- Seals the lid of a vehicle controller's aluminium case against rain and splash. 100 a year.
- Datum: the middle of the case. Its rim is 124 × 92 mm outside with 8 mm corners, and 104 × 82 mm inside with 5.5 mm corners.
- Two plastic connector headers fill notches in the long walls, flush with the rim. The joint must seal across them too.
- The lid is a flat 3 mm aluminium plate of the same outline.
- Four M3 screws, at 57 mm lengthwise and 34 mm crosswise from the datum, pass through the joint.
- The lid comes off for service and goes back on, outdoors, summer and winter.

The joint crosses from metal to plastic at both headers, where small steps are likely. A flat rubber sheet can follow them; a cord in a groove would be broken by the notches.

EPDM stands weather and cold, and comes off again without tearing as a glued joint would. In solid rubber 1.5 mm thick, a draw of 0.3 mm would be a squeeze of 20%, but the joint would not hold that at the headers. Rubber of 60 Shore A would push back with at least 0.7 MPa, or 3.5 N on each millimetre of the long sides. Over the 114 mm between screws that would bow the 3 mm lid by about 1 mm, so almost no squeeze would be left in the middle, where the headers are.

The gasket is therefore of soft closed-cell EPDM sponge, 1.5 mm thick and drawn down by 0.5 mm at the screws. It pushes back with less than 0.1 MPa, which bows the lid by 0.15 mm at most and leaves 0.35 mm, a squeeze of 23%, at the headers. Nothing solid limits the draw, so the screws are turned in evenly, until 1 mm is left between lid and rim beside each. The sponge loads each screw with less than 70 N, too little to keep it from shaking loose on the road. The case's designer is therefore asked for M3 screws with a nylon patch on the thread, to be renewed once they turn in easily.

The outline follows the rim exactly, which gives 5 mm of seal on the long sides and 10 mm at the ends. The screws pass through the wide ends in 3.4 mm holes, with 3.3 mm of rubber left on the inner and the outer side. Water that follows a screw down still meets a seal before the inside. For 100 a year it is laser-cut, with no die to pay for.

The part in OpenSCAD (millimetres):

```openscad
// Controller gasket.

$fn = 96;

clear_3 = 3.4;
vcu_size = [124, 92];
vcu_corner = 8;
vcu_pocket = [104, 82];
vcu_pocket_corner = 5.5;
vcu_lid_holes = [57, 34];
vcu_gasket = 1.5;  // soft closed-cell EPDM sponge, drawn down to 1 at the screws

module rounded_rectangle(size, r) {
    offset(r = r)
        square([size[0] - 2 * r, size[1] - 2 * r], center = true);
}

linear_extrude(height = vcu_gasket)
    difference() {
        rounded_rectangle(vcu_size, vcu_corner);
        rounded_rectangle(vcu_pocket, vcu_pocket_corner);
        for (x = [-1, 1], y = [-1, 1])
            translate([x * vcu_lid_holes[0], y * vcu_lid_holes[1]])
                circle(d = clear_3);
    }
```
